This is the front and side skin of a raised roof cap on a vehicle's cab. It continues the panel below it, whose outline is 1,250 mm wide: a flat middle of 720 mm, then wings that sweep back by 35 mm to the corners, then straight sides. A rear panel closes the cap 165 mm behind the corners. The cap's top sheet meets it 90 mm above the seam with the panel below. In the middle a separate leaning face takes over 60 mm above that seam, 718 mm wide there and 860 mm wide 30 mm higher. Sensors and aerials of a few kilograms ride on the cap, out in the rain. 200 a year.

The skin is mostly a visible cover under a light load, so 1.5 mm DC01 is enough; it folds cleanly and takes paint well. One strip runs round the whole front, which avoids welds at the two corners where they would show.

The strip is cut by laser and bent four times: about 7.5° at each end of the flat middle and 82.5° at each corner. Its sides run back 165 mm to the closing panel. It is 90 mm high, but a notch in the middle lowers it to 60 mm. The notch's slanting ends follow the leaning face, so that face can be welded along its edges. All bends are parallel, so a plain press brake makes them without special tools.

The model, in build123d:

```python
"""Cap front. z is up from the road, and the seam with the panel below (the fascia) lies at ROOF; y runs rearward from the corners."""

import math
from build123d import *

SIDES = (1, -1)  # the two sides of a sheet's middle line
UP = (0, 0, 1)
CUT = Mode.SUBTRACT
HALF = 625
ROOF = 2040
SKIN = 1.5
FASCIA_Y = -35
FASCIA_FLAT = 360
CAP_Y = 165
CAP_Z = 2130
SHOULDER_X = 430
BROW_Z = 2100


def mirrored(points):
    """The points of the +x half of an outline, followed by those of the other half."""
    return [*points, *((-p[0], *p[1:]) for p in reversed(points))]


def shape(points, r=0, mode=Mode.ADD):
    """A closed outline in the open sketch; its corners have the radius r, or their own as a third number."""
    corners, spots, edges = [Vector(*p[:2]) for p in points], [], []
    for k, corner in enumerate(corners):
        radius = points[k][2] if len(points[k]) > 2 else r
        a, b = (corners[k - 1] - corner).normalized(), (corners[(k + 1) % len(corners)] - corner).normalized()
        half = math.radians(a.get_angle(b)) / 2
        reach = radius / math.tan(half)
        spots.append((corner + a * reach, corner + (a + b).normalized() * (radius / math.sin(half) - radius), corner + b * reach) if radius else (corner,))
    for spot, following in zip(spots, spots[1:] + spots[:1]):
        if len(spot) == 3:
            edges.append(Edge.make_three_point_arc(*spot))
        if (spot[-1] - following[0]).length > 1e-6:
            edges.append(Edge.make_line(spot[-1], following[0]))
    add(Face(Wire(edges)), mode=mode)


def strip(points, t, r=None):
    """The section of a folded sheet in the open sketch: points on its middle line, thickness t, inside radius r."""
    line, flanks = [Vector(*p) for p in points], ([], [])
    ways = [(b - a).normalized() for a, b in zip(line, line[1:])]
    for k, point in enumerate(line):
        before, after = ways[max(k - 1, 0)], ways[min(k, len(ways) - 1)]
        across = Vector(0, 0, 1).cross(before + after) / (1 + before.dot(after)) * (t / 2)
        turn = before.cross(after).Z
        for flank, side in zip(flanks, SIDES):
            spot = point + across * side
            flank.append((spot.X, spot.Y, 0 if abs(turn) < 1e-9 else (r or t) + t * (turn * side < 0)))
    shape(flanks[0] + flanks[1][::-1])


def wing_y(x):
    """The fascia's face, which sweeps back from its flat middle to the corners."""
    return FASCIA_Y * (HALF - x) / (HALF - FASCIA_FLAT)


def fascia_band(rear, z0, z1):
    """A strip folded round the cab's front, in the open part."""
    with BuildSketch(Plane.XY.offset(z0)) as plan:
        side = HALF - SKIN / 2
        strip(mirrored([(side, rear), (side, wing_y(side) + SKIN / 2), (FASCIA_FLAT, FASCIA_Y + SKIN / 2)]), SKIN)
    extrude(plan.sketch, z1 - z0, dir=UP)


with BuildPart() as part:
    fascia_band(CAP_Y, ROOF, CAP_Z)
    with BuildSketch(Plane.XZ):
        shape(mirrored([(FASCIA_FLAT - 1, BROW_Z), (SHOULDER_X, CAP_Z)]))
    extrude(amount=-FASCIA_Y + 1, mode=CUT)

result = part.part
```
